The top edge of a robot's connector box, on which the lid is closed. Datum: the middle of the box; forward is toward the robot.

- Below: a wall of 2.5 mm sheet, whose outside follows a rectangle 620 wide and 230 deep, corners cut at 45° by 56 mm at the front and 40 at the rear. At the rear it is open over the middle 410 mm; a connector plate closes this opening from behind, and its foam seal bears on the top edge's rear face too.
- Above: a foam seal and a sheet lid with ten M5 screws, 17 mm inside the edges: at ±98 fore and aft with ±85 and ±220 across, and at ±293 across on the middle line.
- Through it, from above: circuit boards 160 mm long fore and aft, and a cable clamp 128 wide and 24 deep, centred 96 mm forward.
- The lid comes off at each service.
- Indoors, with carton dust; 400 a year.

The lid's screws are undone for years, so they need real threads and the foam needs a flat bed. A frame of 6 mm mild steel gives each M5 more than seven turns, where the wall's 2.5 mm sheet would give three. It is laser cut, drilled and tapped, then welded onto the wall, flush with its outside.

The frame is 28 mm wide. That puts the screws, 17 mm from the edge, near its middle, and leaves an opening 174 mm deep, through which the 160 mm boards pass with 7 mm at each end.

The cable clamp would lie under the front strip. There the frame is cut back to 6 mm over a width of 140 mm, so that clamp and screwdriver go straight down. No lid screw falls in that stretch.

The model, in build123d:

```python
"""Box rim, drawn where it stands on the robot: x is forward, the middle of the box lies at x = -457, y = 0, and the rim reaches from z = 237.5 to 243.5."""

import math
from collections import namedtuple
from build123d import *

LEAD_IN = 0.8
SLOT_REACH = 1  # a dowel that only clocks stands in a slot, which reaches so far each way from it
FOAM_GAP = 2
PITCH = {3: 0.5, 4: 0.7, 5: 0.8, 6: 1, 8: 1.25, 10: 1.5, 12: 1.75, 16: 2}
DRILL_POINT = 140
TUNNEL_X = -342
SHEET, PLATE, BEND_R = 2.5, 6, 3  # what is tapped is plate
BOX_REAR = -572
BOX_HALF = 310
BOX_TOP = 248
BOX_FRONT_CHAMFER, BOX_REAR_CHAMFER, BOX_MOUTH = 56, 40, 205


def on_z(z, way=1, x=0, y=0):
    return Plane((x, y, z), x_dir=(1, 0, 0), z_dir=(0, 0, way))


def four_ways(points):
    return [(sx * x, sy * y) for sx, sy in ((1, 1), (-1, 1), (-1, -1), (1, -1)) for x, y in points]


def rounded(corners):
    """The circles that round a polygon's corners (x, y, radius), anticlockwise; hollow corners get a negative radius."""
    if sum(a[0] * b[1] - a[1] * b[0] for a, b in zip(corners, [*corners[1:], corners[0]])) < 0:
        corners = corners[::-1]
    circles = []
    for k, corner in enumerate(corners):
        here = Vector(corner[:2])
        come = (here - Vector(corners[k - 1][:2])).normalized()
        go = (Vector(corners[(k + 1) % len(corners)][:2]) - here).normalized()
        r = math.copysign(corner[2], come.cross(go).Z) if len(corner) > 2 else 0
        centre = here + Vector(-come.Y - go.Y, come.X + go.X) * (r / (1 + come.dot(go)))
        circles.append((centre.X, centre.Y, r))
    return circles


def outline(circles, grow=0.0):
    """The face inside a line that runs anticlockwise round circles (x, y, radius), tangent to each."""
    circles = [(Vector(x, y), r + grow) for x, y, r in circles]
    runs = []
    for (a, ra), (b, rb) in zip(circles, [*circles[1:], circles[0]]):
        way = (b - a).normalized().rotate(Axis.Z, math.degrees(math.asin((ra - rb) / (b - a).length)))
        out = Vector(way.Y, -way.X)
        runs.append((a + out * ra, b + out * rb, way))
    edges = []
    for (start, end, way), (onward, _, _) in zip(runs, [*runs[1:], runs[0]]):
        edges.append(Edge.make_line(start, end))
        if (onward - end).length > 1e-6:
            edges.append(Edge.make_tangent_arc(end, way, onward))
    return Face(Wire(edges))


def polygon(corners):
    return outline(rounded(corners))


def oblong(x0, x1, y0, y1, r=0):
    return rounded([(x0, y0, r), (x1, y0, r), (x1, y1, r), (x0, y1, r)])


def turned(profile, plane=Plane.XY, mode=Mode.ADD):
    """Revolves corners (radius, height, edge radius) about the plane's normal."""
    section = Plane(plane.origin, x_dir=plane.x_dir, z_dir=-plane.y_dir) * polygon(profile)
    revolve(section, Axis(plane.origin, plane.z_dir), mode=mode)


def prism(face, plane, z0, z1, mode=Mode.ADD):
    extrude(plane.offset(z0) * face, amount=z1 - z0, dir=plane.z_dir, mode=mode)


Holes = namedtuple("Holes", "face points d depth through pitch seat reamed point", defaults=(True, 0, None, False, DRILL_POINT))
Bore = namedtuple("Bore", "face d depth lead_in island", defaults=(LEAD_IN, 0))
Slot = namedtuple("Slot", "face width depth")  # along the face's x


def tapped(face, points, d, depth, through=False, seat=None):
    return Holes(face, points, d, depth, through, PITCH[d], seat)


def drilled(holes):
    """Diameter and full depth of the drill that goes before a tap or reamer."""
    if holes.pitch:
        return round((holes.d - holes.pitch) * 20) / 20, holes.depth + (0 if holes.through else 3 * holes.pitch)
    if holes.reamed:
        return round((holes.d - 0.15) * 20) / 20, holes.depth + (0 if holes.through else 1)
    return holes.d, holes.depth


def point_length(d, angle=DRILL_POINT):
    return d / 2 / math.tan(math.radians(angle / 2))


def hole_shape(holes):
    d, depth = drilled(holes)
    wall = [(holes.d / 2, 0), (holes.d / 2, -depth)]
    if holes.pitch and not holes.through:
        wall[1:] = [(holes.d / 2, -holes.depth), (d / 2, -holes.depth), (d / 2, -depth)]
    mouth = [(0, holes.seat[1]), (holes.seat[0] / 2, holes.seat[1]), (holes.seat[0] / 2, 0)] if holes.seat else [(0, 0)]
    with BuildPart() as hole:
        turned([*mouth, *wall, (0, -depth - (0 if holes.through else point_length(d, holes.point)))])
    return hole.part


def slot_outline(slot):
    return outline([(x, 0, slot.width / 2) for x in (-SLOT_REACH, SLOT_REACH)])


def cut(*features):
    """Takes holes, bores, slots and recesses out of the piece that is being built."""
    for f in features:
        if isinstance(f, Holes):
            hole = hole_shape(f)
            add([f.face.location * Pos(*p) * hole for p in f.points], mode=Mode.SUBTRACT)
        elif isinstance(f, Bore):
            mouth = [(f.d / 2 + f.lead_in, 0), (f.d / 2, -f.lead_in)] if f.lead_in else [(f.d / 2, 0)]
            turned([(f.island / 2, 0), *mouth, (f.d / 2, -f.depth), (f.island / 2, -f.depth)], f.face, Mode.SUBTRACT)
        elif isinstance(f, Slot):
            prism(slot_outline(f), f.face, -f.depth, 0, Mode.SUBTRACT)
        else:
            half = f.width / 2
            prism(outline(oblong(-half, half, -half, half, f.corner)), f.face, 0, f.height, Mode.SUBTRACT)


def box_plan(inset):
    """Corners of the connector box, from one edge of its rear opening round the front to the other."""
    slant = inset * math.tan(math.radians(22.5))
    half = [(BOX_REAR + inset, BOX_MOUTH), (BOX_REAR + inset, BOX_HALF - BOX_REAR_CHAMFER - slant), (BOX_REAR + BOX_REAR_CHAMFER + slant, BOX_HALF - inset),
            (TUNNEL_X - BOX_FRONT_CHAMFER - slant, BOX_HALF - inset), (TUNNEL_X - inset, BOX_HALF - BOX_FRONT_CHAMFER - slant)]
    return [(x, -y) for x, y in half] + half[::-1]


def box_outline(inset=0):
    return polygon([(x, y, BEND_R + SHEET) for x, y in box_plan(inset)[1:-1]])


BOX_RIM_Z = BOX_TOP - SHEET - FOAM_GAP - PLATE
BOX_MIDDLE = (BOX_REAR + TUNNEL_X) / 2
BOX_CLAMP_X = TUNNEL_X - 19
LID_BOLTS = [(BOX_MIDDLE + x, y) for x, y in four_ways([(TUNNEL_X - BOX_MIDDLE - 17, y) for y in (85, 220)]) + [(0, BOX_HALF - 17), (0, 17 - BOX_HALF)]]
RIM_WIDTH, RIM_BOLTS = 28, tapped(on_z(BOX_RIM_Z + PLATE), LID_BOLTS, 5, PLATE, True)


def box_frame(z0, z1):
    prism(box_outline(), Plane.XY, z0, z1)
    prism(box_outline(RIM_WIDTH), Plane.XY, z0, z1, Mode.SUBTRACT)
    prism(outline(oblong(BOX_MIDDLE, BOX_CLAMP_X + 13, -70, 70, 3)), Plane.XY, z0, z1, Mode.SUBTRACT)  # over the cable clamp


with BuildPart() as rim:
    box_frame(BOX_RIM_Z, BOX_RIM_Z + PLATE)
    cut(RIM_BOLTS)

result = rim.part
```
